On top of each jack post, a hand-turned nut raises a screw. Your part carries the nut's thrust bearing and keeps the nut on the post.

Heights are from the post's top face. The post is 48.3 mm outside and powder coated, with two drilled spots on opposite sides, 6 mm down. A bronze bush lies on it with a flange 48 mm across and 3 mm thick; its 39.97 mm spigot rises to 13.8 mm. The bearing is 40 x 60 x 5 mm, and the nut's face runs on it at 14 mm. The nut starts as a 59.5 mm round with a groove, 54 mm at the root, 4.6 mm wide and centred at 18.8 mm. Its wider hexagon begins at 24.5 mm. A cross tube passes 15 mm below datum.

The load is 8.9 kN down. If the stand is lifted by its beam, the base hangs from you: about 200 N, estimated. Keep grinding dust off the bearing. 1,200 a year.

Everything here is round and shares one axis, so the cap is turned from S235 hollow bar, 68 mm outside and 36 mm high.

A 6 mm floor fills the height between flange and bearing. It passes 8.9 kN to the flange over 486 mm², or 18 MPa, which mild steel bears easily.

The bush does the centring: the floor's 40.05 mm bore fits its spigot with 0.08 mm of play. The skirt is bored to 49.5 mm, 1.2 mm over the post, so that paint can't push the cap off centre. Two M6 set screws through the skirt's 9.25 mm wall seat in the post's spots, and hold the base when it hangs. The skirt ends 3 mm above the cross tube.

Above the floor, a rim bored to 60.6 mm surrounds bearing and nut and stops 0.5 mm under the hexagon, leaving dust only a narrow way in. Two more M6 holes take dog-point screws, which reach into the nut's groove and keep it from climbing.

The part in build123d (millimetres):

```python
"""Post cap. Its z = 0 is the floor's underside, which lies on the bush's flange, 3 mm above the post's top face.
POST_TOP, CAP_Z and NUT_Z are heights above the ground."""

import math
from build123d import *

EDGE = 0.5
LEAD_IN = 1
POST_TOP = 376
THRUST_D, THRUST_BORE, THRUST_WASHER, THRUST_CAGE = 60, 40, 1, 3  # AXK 4060 between two AS 4060, centred on the guide bush
THRUST_T = THRUST_CAGE + 2 * THRUST_WASHER
CAP_D, CAP_SKIRT, CAP_FLOOR, CAP_RIM, CAP_SCREW, CAP_SCREW_Z = 68, 15, 6, 15, 6, -9
CAP_BORE, CAP_SEAT, CAP_RECESS = THRUST_BORE + 0.05, 49.5, THRUST_D + 0.6  # the bush centres the cap, whose skirt clears the coated post
BUSH_FLANGE = 3
CAP_Z = POST_TOP + BUSH_FLANGE
DOG_Z = 4.8
NUT_Z = CAP_Z + CAP_FLOOR + THRUST_T


def rod(d, z0, z1, mode=Mode.ADD):
    """A round length on the z axis of the part in hand."""
    add(Solid.make_cylinder(d / 2, z1 - z0, Plane.XY.offset(z0)), mode=mode)


def rims(part, *diameters):
    """The round edges of these diameters."""
    return part.edges().filter_by(GeomType.CIRCLE).filter_by(lambda edge: any(math.isclose(2 * edge.radius, d) for d in diameters))


def mouth(d, z, way, edge):
    """Chamfers the mouth of a bore on the z axis, which opens up (1) or down (-1)."""
    add(Solid.make_cone(d / 2 + edge, d / 2, edge, Plane((0, 0, z), (1, 1, 0), (0, 0, -way))), mode=Mode.SUBTRACT)


CAP_HOLES = (CAP_SCREW_Z, NUT_Z + DOG_Z - CAP_Z)

with BuildPart() as cap:
    rod(CAP_D, -CAP_SKIRT, CAP_FLOOR + CAP_RIM)
    chamfer(rims(cap, CAP_D), LEAD_IN)
    Hole(CAP_BORE / 2)
    rod(CAP_SEAT, -CAP_SKIRT, 0, Mode.SUBTRACT)
    rod(CAP_RECESS, CAP_FLOOR, CAP_FLOOR + CAP_RIM, Mode.SUBTRACT)
    for d, z, way in ((CAP_SEAT, -CAP_SKIRT, -1), (CAP_BORE, 0, -1), (CAP_BORE, CAP_FLOOR, 1), (CAP_RECESS, CAP_FLOOR + CAP_RIM, 1)):
        mouth(d, z, way, EDGE)
    with Locations(*[(0, 0, z) for z in CAP_HOLES]):  # four M6
        Cylinder(CAP_SCREW / 2, 2 * CAP_D, rotation=(90, 0, 0), mode=Mode.SUBTRACT)

result = cap.part
```
